A floor robot's dust bin drops in from above, and its owner should see how full it is. From the robot's centre (y to the rear, z from the floor), the opening is 129 mm wide from y = -7 to 52, then narrows to 92 mm at y = 72.5. The floor under it is at z = 19.5, but ahead of y = 13 the brush drive needs everything below z = 53. A bellows presses up there, round an inlet at x ±30, y -3.5 to 7. Behind, a soft gasket seals round a suction port (x -37 to 15, z 27 to 61) and an emptying port (x 24 to 41, z 26 to 58). A rubber flap, 16 x 31 mm and 1 mm thick with its steel plate, shuts the emptying port while the robot cleans; it is glued to the bin's back above the bin's hole, and the opening has a notch for it (x 23 to 42, to y = 73.5). A filter 55.4 x 42.6 x 11.6 mm stands inside before the suction port, with a gasket squeezed to 1.4 mm. The lid lies at z = 69.5 and snaps in with barbs 14 mm wide at x ±30, z 65.3 to 67.5, front and rear. Hold 0.25 L under 20 kPa suction; 60,000 a year.

Clear polycarbonate shows the dust and survives a drop into the sink. The bin is one moulding, open at the top, with slides for the ports and the barbs' windows.

The brush drive forces a step: a shallow front shelf over the inlet and a deep rear part behind it. Together they hold about 0.35 L, or some 0.3 L with the filter in place. But the inlet is a hole in the shelf, at z = 54.8, and without a flap, dust above that level would fall back through it when the fan stops. Below it there is room for only 0.19 L beside the filter, 0.06 L short of the need. So a second flap, which opens inward, is asked of the emptying flap's designer: an L of 0.6 mm rubber, moulded in its shut shape with its bend rounded by 1 mm, 64 mm wide, glued to the front wall up to z = 63 and reaching back over the inlet to y = 9. Two low ribs on that wall centre it. It reaches 13.5 mm from the wall, and the lid lies 14.7 mm above the shelf, so it can swing up. Its swing takes about 0.01 L, which leaves some 0.29 L for dust.

Walls are 1.8 mm. The largest flat panel is the rear floor, 55 mm across its short way. At 20 kPa it sees about 0.62 x 0.02 x 55² / 1.8² = 12 MPa, well within the material. Inner corners are rounded by 0.9 mm, so dust rinses out.

Two rails on the rear wall guide the filter from above, with lips that press its foot back onto the gasket. The suction port is 1.5 mm narrower at each side than the duct's, which gives that gasket a seat.

CAD program (CadQuery, mm):

```python
"""Bin."""

import math
import cadquery as cq

DRAFT = 0.6
FILLET = 0.9
REAR_FLOOR = 19.5
INLET = (-30, 30, -3.5, 7)
INLET_FLAP = (32, 63)  # half the width, and the top, of the rubber flap that is glued in over the inlet
BIN_HALF, BIN_REAR_HALF, BIN_Y, BIN_CORNER_Y, BIN_STEP, BIN_TOP = 64, 46, (-6.5, 13, 72), 52, 53, 69.5
FILTER_PORT = (-37, 15, 27, 61)
DUST_PORT = (24, 41, 26, 58)
FILTER = (55.4, 42.6, 11.6)
FILTER_GAP = 1.4
FILTER_LAND = 1.5
LID_BARBS = (30, 14, 65.2, 67.5)


def rect(x0, x1, y0, y1, r=0):
    sketch = cq.Sketch().push([((x0 + x1) / 2, (y0 + y1) / 2)]).rect(x1 - x0, y1 - y0).reset()
    return sketch.vertices().fillet(r).reset() if r else sketch


def bin_plan(grow=0):
    half = [
        (BIN_HALF + grow, BIN_Y[0] - grow),
        (BIN_HALF + grow, BIN_CORNER_Y + 0.4 * grow),
        (BIN_REAR_HALF + 0.45 * grow, BIN_Y[2] + grow),
    ]
    points = half + [(-x, y) for x, y in half[::-1]]
    return cq.Sketch().polygon(points + points[:1]).vertices().fillet(4 + grow).reset()


def filter_front(z):
    """Where the filter's front lies at this height, as it leans with the bin's rear wall."""
    return BIN_Y[2] - 1.8 - (BIN_TOP - z) * math.tan(math.radians(DRAFT)) - FILTER_GAP - FILTER[2]


def catch_windows():
    x, wide, low, high = LID_BARBS
    return [rect(side * x - wide / 2 - 0.3, side * x + wide / 2 + 0.3, low, high) for side in (1, -1)]


def bin_ports():
    return [
        rect(FILTER_PORT[0] + FILTER_LAND, FILTER_PORT[1] - FILTER_LAND, *FILTER_PORT[2:], 3),
        rect(DUST_PORT[0] + 2, DUST_PORT[1] - 2, DUST_PORT[2] + 2, DUST_PORT[3] - 8, 3),
    ]


def step(wall):
    """The room under the bin's front, with its top edges rounded."""
    y0, y1 = -20, BIN_Y[1] + wall
    return (
        cq.Workplane("XY", origin=(0, (y0 + y1) / 2, REAR_FLOOR))
        .rect(160, y1 - y0)
        .extrude(BIN_STEP + wall - REAR_FLOOR, taper=DRAFT)
        .faces(">Z")
        .edges()
        .fillet(FILLET + wall)
    )


def at_step(center):
    return abs(center.x) < 1 and abs(center.y - BIN_Y[1]) < 3


lip = filter_front(REAR_FLOOR + 1.8)
room = (
    cq.Workplane("XY", origin=(0, 0, BIN_TOP))
    .placeSketch(bin_plan(-1.8))
    .extrude(REAR_FLOOR + 1.8 - BIN_TOP, taper=DRAFT)
    .cut(step(1.8))
)
room = (
    room.faces()
    .filter(lambda face: face.normalAt().z < -0.5 or at_step(face.Center()))
    .edges()
    .filter(lambda edge: not at_step(edge.Center()) or edge.Center().z < BIN_STEP - 5)
    .fillet(FILLET)
)

body = (
    cq.Workplane("XY", origin=(0, 0, BIN_TOP))
    .placeSketch(bin_plan())
    .extrude(REAR_FLOOR - BIN_TOP, taper=DRAFT)
    .cut(step(0))
    .cut(room)
)
body = body.cut(cq.Workplane("XY", origin=(0, 0, BIN_STEP - 1)).placeSketch(rect(*INLET, 1)).extrude(4))

# ribs that centre the inlet's flap
half, top = INLET_FLAP
body = body.union(
    cq.Workplane("XY", origin=(0, 0, BIN_STEP + 1))
    .pushPoints([(side * (half + 0.7), BIN_Y[0] + 1.8) for side in (1, -1)])
    .rect(1, 1.6)
    .extrude(top - BIN_STEP - 1, taper=DRAFT)
)

# rails for the filter
rail_plane = cq.Workplane("XY", origin=(0, 0, REAR_FLOOR + 1))
rail_height = BIN_TOP - 6 - (REAR_FLOOR + 1)
for x, way in ((FILTER_PORT[0] - 2.1, -1), (FILTER_PORT[1] + 2.1, 1)):
    rail = (
        rail_plane.moveTo(x, 71.2)
        .lineTo(x + 3.7 * way, 71.2)
        .lineTo(x + 3.7 * way, 69.75)
        .lineTo(x + (2 + FILLET) * way, 69.75)
        .tangentArcPoint((x + 2 * way, 69.75 - FILLET), relative=False)
        .lineTo(x + 2 * way, lip - 2)
        .lineTo(x, lip - 2)
        .close()
        .extrude(rail_height, taper=DRAFT)
    )
    hook = rail_plane.moveTo(x - 0.25 * way, lip - 1).rect(4.5, 2).extrude(rail_height, taper=DRAFT)
    body = body.union(rail.union(hook))

# ports in the rear wall, and windows for the lid's barbs in both walls
body = body.cut(
    cq.Workplane("XZ", origin=(0, BIN_Y[2] - 2.6, 0)).placeSketch(*bin_ports(), *catch_windows()).extrude(-4.6)
)
body = body.cut(cq.Workplane("XZ", origin=(0, BIN_Y[0] - 2, 0)).placeSketch(*catch_windows()).extrude(-4.6))

result = body
```
